Please design the arm that joins a drive wheel to the rear castor behind it, so that both stay on the floor. One goes on each side of a 93 kg indoor robot, 400 a year.

Datum: floor under the wheel axle, x outward from the robot's middle, y to the rear, z up.
- Hub motor: axle stub 17.96 mm in diameter at y = 0, z = 85, with four M5 threads on a 34 mm circle. Its mounting face is at x = 141.5.
- Pivot: a 16 mm steel pin at y = 80, z = 58, which turns in the chassis and must be fast in your part, where it is 16.035 mm in diameter. The bush's face is at x = 116.3; leave 0.2 mm.
- Castor: hangs from a 6 mm steel carrier whose underside is at z = 100, from y = 125 rearward. It touches the floor at y = 244.

The arm swings ±4°. The chassis plate's underside is at z = 110 and should end the upward swing of the wheel. Stay above z = 33. Allow 800 N at the pivot.

Axle and pivot must be parallel, or the wheel runs askew. So the part is milled from a 6061 block, with both bores reamed in the same set-up, then tumbled.

It fills the 25 mm between hub face and bush, which gives axle and pin long seats. The wheel takes 164/244 of 800 N, or 538 N, and bends the arm by 538 x 0.08 = 43 N m at the pivot. The section there is 62 mm high less the 16 mm bore, and sees about 3.5 MPa at its lower edge, as the bore lies below the middle. The pin is pressed into its bore, which is reamed to 16 mm. Its 0.035 mm of interference stretches the metal round the bore with about 110 MPa and presses on the bore's wall with 78 MPa. Together these count as about 160 MPa (von Mises), where 6061-T6 yields at 240 MPa. Stiffness and seats set the size, not strength.

The top of the nose slopes by 4°, from z = 106 at y = 24 to z = 103 at y = -24. At full swing it therefore lies flat against the chassis plate instead of striking with an edge. Behind it the top is level at z = 100 for the castor's carrier, with two M6 threads at y = 156 and 176. Below the pivot bore 12 mm of metal remain, and the lowest edge is at z = 38.

The model, in build123d:

```python
"""Wheel rocker. A hub motor in front of its pivot, a castor behind. The top of its nose is the stop against the chassis. Here x = 0 is the middle of its thickness, 129 from the robot's middle."""

from collections import namedtuple
from math import cos, radians, sin
from build123d import *

PITCH = {2: 0.4, 2.5: 0.45, 3: 0.5, 4: 0.7, 5: 0.8, 6: 1, 8: 1.25, 10: 1.5, 16: 1}
CLEARANCE = {2: 2.4, 2.5: 2.9, 3: 3.4, 4: 4.5, 5: 5.5, 6: 6.6, 8: 9, 10: 11}
TAP_DRILL = {2: 1.6, 2.5: 2.05, 3: 2.5, 4: 3.3, 5: 4.2, 6: 5, 8: 6.8, 10: 8.5}
X = Vector(1, 0, 0)
Z = Vector(0, 0, 1)
WHEEL_RADIUS = 85
CHASSIS_LOW = 110
ROCKER_THICK = 25
ROCKER_SWING = 4
ROCKER_END = 186
PIVOT_Y = 80
PIVOT_Z = 58
PIVOT_D = 16
CASTOR_HIGH = 100
TAIL_THICK = 6
TAIL_SCREW_YS = (156, 176)
Drilling = namedtuple("Drilling", "at along d depth kind through sink counter")


def hole(at, along, d, depth, kind="drill", through=True, sink=0, counter=None):
    """A drilled, reamed or tapped hole; sink is a countersink's diameter, counter a counterbore's (diameter, depth)."""
    return Drilling(Vector(at), Vector(along).normalized(), d, depth, kind, through, sink, counter)


def tapped(at, along, d, depth, through=False):
    return hole(at, along, d, depth, "tap", through)


def sunk(at, along, d, depth):
    """Clearance for an ISO 10642 screw."""
    return hole(at, along, CLEARANCE[d], depth, sink=round(2.24 * d, 2))


def reamed(at, along, d, depth, through=True):
    return hole(at, along, d, depth, "ream", through)


def polar(r, angle, z=0):
    return Vector(r * cos(radians(angle)), r * sin(radians(angle)), z)


def spaced(count, first=0):
    return [first + 360 * k / count for k in range(count)]


def drilled(holes):
    """Cuts a list of holes. Threads are plain at the major diameter; blind holes end in the drill's point."""
    cutters = []
    for h in holes:
        r = h.d / 2
        mouth = [(h.sink / 2 + 1, -1), (r, h.sink / 2 - r)] if h.sink else [(r, -0.5)]
        if h.counter:
            mouth = [(h.counter[0] / 2, -0.5), (h.counter[0] / 2, h.counter[1]), (r, h.counter[1])]
        end = [(r, h.depth + 0.5), (0, h.depth + 0.5)] if h.through else [(r, h.depth), (0, h.depth + 0.6 * r * (h.kind != "ream"))]
        if h.kind == "tap" and not h.through:
            core, floor = TAP_DRILL[h.d] / 2, h.depth + 2 * PITCH[h.d]
            end = [(r, h.depth), (core, h.depth), (core, floor), (0, floor + 0.6 * core)]
        section = Face(Wire.make_polygon([(a, 0, b) for a, b in [(0, mouth[0][1]), *mouth, *end]]))
        cutters.append(Plane(h.at, z_dir=h.along) * Solid.revolve(section, 360, Axis.Z))
    add(cutters, mode=Mode.SUBTRACT)


def prism(points, on, amount, mode=Mode.ADD):
    """Extrudes a polygon from a plane; a third number rounds that corner."""
    with BuildSketch(on) as outline:
        Polygon(*[p[:2] for p in points], align=None)
        for p in points:
            if p[2:]:
                fillet(outline.vertices().sort_by_distance(p[:2])[0], p[2])
    extrude(outline.sketch, amount, dir=on.z_dir, mode=mode)


def threads_under(holes, d, depth, through=False, gap=0):
    """The tapped holes that the screws in these clearance holes go into."""
    return [tapped(h.at + h.along * (h.depth + gap), h.along, d, depth, through) for h in holes]


def flat_piece(points, on, thick, holes=(), openings=()):
    with BuildPart() as piece:
        prism(points, on, thick)
        for opening in openings:
            prism(opening, on, thick, Mode.SUBTRACT)
        if holes:
            drilled(holes)
    return piece.part


PIVOT = Vector(0, PIVOT_Y, PIVOT_Z)
AXLE_SCREWS = [hole(Vector(-ROCKER_THICK / 2, p.X, WHEEL_RADIUS + p.Y), X, CLEARANCE[5], ROCKER_THICK) for p in (polar(17, a) for a in spaced(4, 45))]
TAIL_SCREWS = [sunk((0, y, CASTOR_HIGH + TAIL_THICK), -Z, 6, TAIL_THICK) for y in TAIL_SCREW_YS]
ROCKER_HOLES = [*AXLE_SCREWS, reamed((-ROCKER_THICK / 2, 0, WHEEL_RADIUS), X, 18, ROCKER_THICK), reamed(PIVOT - X * ROCKER_THICK / 2, X, PIVOT_D, ROCKER_THICK), *threads_under(TAIL_SCREWS, 6, 12)]


def under_chassis(y, swing):
    """The height of the rocker's point at y that meets the chassis after this swing."""
    return PIVOT_Z + (CHASSIS_LOW - PIVOT_Z - (y - PIVOT_Y) * sin(radians(swing))) / cos(radians(swing))


nose = [(y, under_chassis(y, -ROCKER_SWING), 6) for y in (24, -24)]

result = flat_piece([(-24, 64, 12), (PIVOT_Y - 20, PIVOT_Z - 20, 20), (PIVOT_Y + 22, PIVOT_Z - 20, 20), (ROCKER_END, CASTOR_HIGH - 17, 3), (ROCKER_END, CASTOR_HIGH), (44, CASTOR_HIGH, 10), *nose],
                  Plane.YZ.offset(-ROCKER_THICK / 2), ROCKER_THICK, ROCKER_HOLES)
```
